- Two of these, 4 mm apart, carry the plunger of a proportional gas valve. They let it move along its axis and keep it centred, 0.2 mm clear of its tube.
- Hub: clamped over a 5 mm circle on a 3.02 mm stem.
- Rim: lies in a 12 mm bore and is clamped outside a 10.5 mm circle.
- Deflection: 0.07 mm with the valve shut, 0.27 mm fully open.
- Force of the pair: about 0.4 N shut, no more than 1.8 N open.
- Gas passes through the lower one on its way to a 0.28 mm² orifice, and must not be held up.
- Free height for bending: 0.5 mm.
- Dry gas, 0 to 50 °C. 10,000 a year.

A coil spring would give the force but would not centre the plunger. A thin disc cut into arms does both: soft along the axis and stiff across it. I stamp it from hard 301 stainless strip, 0.1 mm thick.

Three stepped slots, 0.6 mm wide, run at radii of 3.1 and 4.7 mm. They leave three arms 1 mm wide between hub and rim. The slots begin 0.3 mm outside the clamped hub and end 0.25 mm inside the clamped rim, so only the arms bend.

The estimated rate is 3.1 N/mm each. The pair then gives 2 x 3.1 x 0.07 = 0.43 N shut and 2 x 3.1 x 0.27 = 1.7 N open. The estimated stress at full lift is 640 MPa; both figures are still to be tested.

The slots open over 20 mm² to the gas, far more than the orifice. The disc is 11.98 mm across, with a 3.04 mm hole.

CAD program (CadQuery, mm):

```python
"""Flat spring. Three stepped slots leave three arms between hub and rim. It is drawn flat, as it is before the seat bends it."""

import math

import cadquery as cq

CAGE_BORE = 12
LEAF = 0.1
LEAF_D = CAGE_BORE - 0.02
LEAF_RADII = (3.1, 4.7)
LEAF_SLOT = 0.6
LEAF_SWEEP = 89
STEM_D = 3.02


def polar(radius, angle):
    return (radius * math.cos(angle), radius * math.sin(angle))


inner, outer = LEAF_RADII
half = LEAF_SLOT / 2
bend = half + 0.15  # bend radius on the slot's centre line
sweep = math.radians(LEAF_SWEEP)

# angles at which the bends meet the two arcs, and the ends of the radial step
inner_angle = -math.asin(bend / (inner + bend))
outer_angle = math.asin(bend / (outer - bend))
x_inner = (inner + bend) * math.cos(inner_angle)
x_outer = (outer - bend) * math.cos(outer_angle)

slot = (
    cq.Workplane("XY")
    .moveTo(x_inner, -half)
    .lineTo(x_outer, -half)
    .tangentArcPoint(polar(outer + half, outer_angle), relative=False)
    .tangentArcPoint(polar(outer + half, sweep), relative=False)
    .tangentArcPoint(polar(outer - half, sweep), relative=False)
    .tangentArcPoint(polar(outer - half, outer_angle), relative=False)
    .tangentArcPoint((x_outer, half), relative=False)
    .lineTo(x_inner, half)
    .tangentArcPoint(polar(inner - half, inner_angle), relative=False)
    .tangentArcPoint(polar(inner - half, -sweep), relative=False)
    .tangentArcPoint(polar(inner + half, -sweep), relative=False)
    .tangentArcPoint(polar(inner + half, inner_angle), relative=False)
    .tangentArcPoint((x_inner, -half), relative=False)
    .close()
    .extrude(LEAF)
)

result = (
    cq.Workplane("XY")
    .circle(LEAF_D / 2)
    .circle(STEM_D / 2 + 0.01)
    .extrude(LEAF)
)
for angle in (0, 120, 240):
    result = result.cut(slot.rotate((0, 0, 0), (0, 0, 1), angle))
```
